Between the skirt and the shell of a robot runs a recessed waist. This part closes it across the rear and helps to carry the shell. Datum: the floor plate's top on the centre line; depth runs forward from the outer covers' rear face.

- Visible gap: 38.5 to 64 high across the rear. Round each corner its lower edge falls, to about 23 high at the side pieces. The waist's face lies 4.5 deep.
- Side pieces meet it 30° into each rear corner; the covers' corner radius is 40, its centre 194.5 from the centre line.
- Floor plate: M4 threads at ±150, 16 deep.
- Shell brackets rest at 69 high and are screwed from above with M4 at ±100, 16 deep. The shell weighs about 3.5 kg and has ten such points.
- Infrared receiver: 40 wide, standing at 69 high, 16 deep, M3 threads 26 apart.
- Charging block and switches fill ±88 up to 37 high.
- 200 a year; wiped with wet cloths.

One strip of 1.5 mm DC01 does all of it: laser-cut, its corners rolled, its tabs folded and the whole powder-coated.

It runs across the rear and 60° round each corner, to where the side pieces begin. The middle is cut away over 200 mm, up to 37.5 mm, so it passes over the charging block and switches. A strip 27.5 mm high is left there, enough to fill the visible gap behind the edges of shell and skirt. To either side the band reaches down to 8 mm, and so fills the taller gap in the corners too.

Five tabs fold inward. Two feet at ±150 have 4.5 mm holes for the floor plate's threads. Two at the top have 5.4 mm holes for clinched M4 nuts, so the shell can be screwed down from above without a spanner behind. The fifth is a 40 mm shelf for the receiver, with two 3.4 mm holes. The nuts' holes are masked from the coat.

CAD program (FreeCAD, mm):

```python
"""Waist band. z = 0 is the ground, with the floor plate's top at z = 131; +y is forward, with the covers' rear face at y = -351.5."""

import math
import FreeCAD as App
import Part
from FreeCAD import Vector

SIDES = (1, -1)  # right, left
FAR = 1000
CLEAR = {3: 3.4, 4: 4.5, 5: 5.5, 6: 6.6, 8: 9}  # clearance holes, ISO 273 medium
CLINCH_M4 = 5.4
SKIN_T, TRIM_T, SHEET_T = 1, 0.5, 1.5
HALF_W = 470 / 2 - TRIM_T
TAIL_Y = -704 / 2 + TRIM_T
CORNER_R = 40
CORNER_X, CORNER_Y = HALF_W - CORNER_R, TAIL_Y + CORNER_R
WAIST_INSET = 4.5
BEZEL_WRAP = 30
CASTOR_H = 128
BASE_Z, BASE_T = CASTOR_H, 3
BASE_TOP = BASE_Z + BASE_T
BRACKET_HOLE = 15
BAND_TOP_X = 100
BAND_FOOT_X = 150
TAB_W, TAB_REACH, TAB_RISE = 22, 21, 8
TAB_HOLE = BRACKET_HOLE + SKIN_T - WAIST_INSET  # from the waist's outer face
CEILING_Z, CEILING_T = 198, 2
WAIST_TOP = CEILING_Z + CEILING_T
BAND_RELIEF = (200, 168.5)
RECEIVER, RECEIVER_HOLES = (40, 16, 32), 26


def line(a, b):
    return Part.LineSegment(a, b).toShape()


def arc(a, b, c):
    return Part.Arc(a, b, c).toShape()


def tail_wall(inset, t, z):
    """Wall around the rear, inset from the covers' outside, between the joints of band and bezel, which run out from the corners' centres."""

    def at(side, depth, angle):
        r, a = CORNER_R - depth, math.radians(angle)
        return Vector(side * (CORNER_X + r * math.cos(a)), CORNER_Y - r * math.sin(a), z[0])

    middle = (BEZEL_WRAP + 90) / 2
    left, right = [], []
    for depth in (inset, inset + t):
        left.append([at(-1, depth, a) for a in (BEZEL_WRAP, middle, 90)])
        right.append([at(1, depth, a) for a in (90, middle, BEZEL_WRAP)])
    plan = Part.Wire([
        arc(*left[0]),
        line(left[0][2], right[0][0]),
        arc(*right[0]),
        line(right[0][2], right[1][2]),
        arc(*reversed(right[1])),
        line(right[1][0], left[1][2]),
        arc(*reversed(left[1])),
        line(left[1][0], left[0][0]),
    ])
    return Part.Face(plan).extrude(Vector(0, 0, z[1] - z[0]))


def tab(hole, width=TAB_W, t=SHEET_T):
    """A foot folded in from a wall whose outer face is x = 0; it stands on z = 0."""

    def p(x, z):
        return Vector(x, -width / 2, z)

    # inside radius t, outside radius 2 * t, both about (-2 * t, 2 * t)
    k = math.sqrt(0.5)
    section = Part.Wire([
        line(p(0, TAB_RISE), p(0, 2 * t)),
        arc(p(0, 2 * t), p(-2 * t + 2 * t * k, 2 * t - 2 * t * k), p(-2 * t, 0)),
        line(p(-2 * t, 0), p(-TAB_REACH, 0)),
        line(p(-TAB_REACH, 0), p(-TAB_REACH, t)),
        line(p(-TAB_REACH, t), p(-2 * t, t)),
        arc(p(-2 * t, t), p(-2 * t + t * k, 2 * t - t * k), p(-t, 2 * t)),
        line(p(-t, 2 * t), p(-t, TAB_RISE)),
        line(p(-t, TAB_RISE), p(0, TAB_RISE)),
    ])
    foot = Part.Face(section).extrude(Vector(0, width, 0))
    if hole:
        foot = foot.cut(Part.makeCylinder(hole / 2, 3 * t, Vector(-TAB_HOLE, 0, -t)))
    return foot


FLIP = App.Placement(Vector(0, 0, 0), App.Rotation(Vector(1, 0, 0), 180))


def at_rear(x, y, z):
    return App.Placement(Vector(x, y, z), App.Rotation(Vector(0, 0, 1), -90))


BAND_FEET = [at_rear(s * BAND_FOOT_X, TAIL_Y + WAIST_INSET, BASE_TOP) for s in SIDES]
RECEIVER_AT = (0, TAIL_Y + WAIST_INSET + TAB_HOLE)

outside = TAIL_Y + WAIST_INSET
band = tail_wall(WAIST_INSET, SHEET_T, z=(BASE_TOP + TAB_RISE, WAIST_TOP - TAB_RISE / 2))
band = band.cut(Part.makeBox(BAND_RELIEF[0], FAR, BAND_RELIEF[1], Vector(-BAND_RELIEF[0] / 2, TAIL_Y, 0)))

tabs = [tab(CLEAR[4]).transformed(place.toMatrix()) for place in BAND_FEET]
for s in SIDES:
    place = at_rear(s * BAND_TOP_X, outside, WAIST_TOP) * FLIP
    tabs.append(tab(CLINCH_M4).transformed(place.toMatrix()))
place = at_rear(0, outside, WAIST_TOP) * FLIP  # shelf for the dock receiver
tabs.append(tab(0, RECEIVER[0]).transformed(place.toMatrix()))
band = band.multiFuse(tabs).removeSplitter()

for s in SIDES:
    foot_of_hole = Vector(RECEIVER_AT[0] + s * RECEIVER_HOLES / 2, RECEIVER_AT[1], WAIST_TOP - 2 * SHEET_T)
    band = band.cut(Part.makeCylinder(CLEAR[3] / 2, 3 * SHEET_T, foot_of_hole))

result = band
Part.show(result)
```
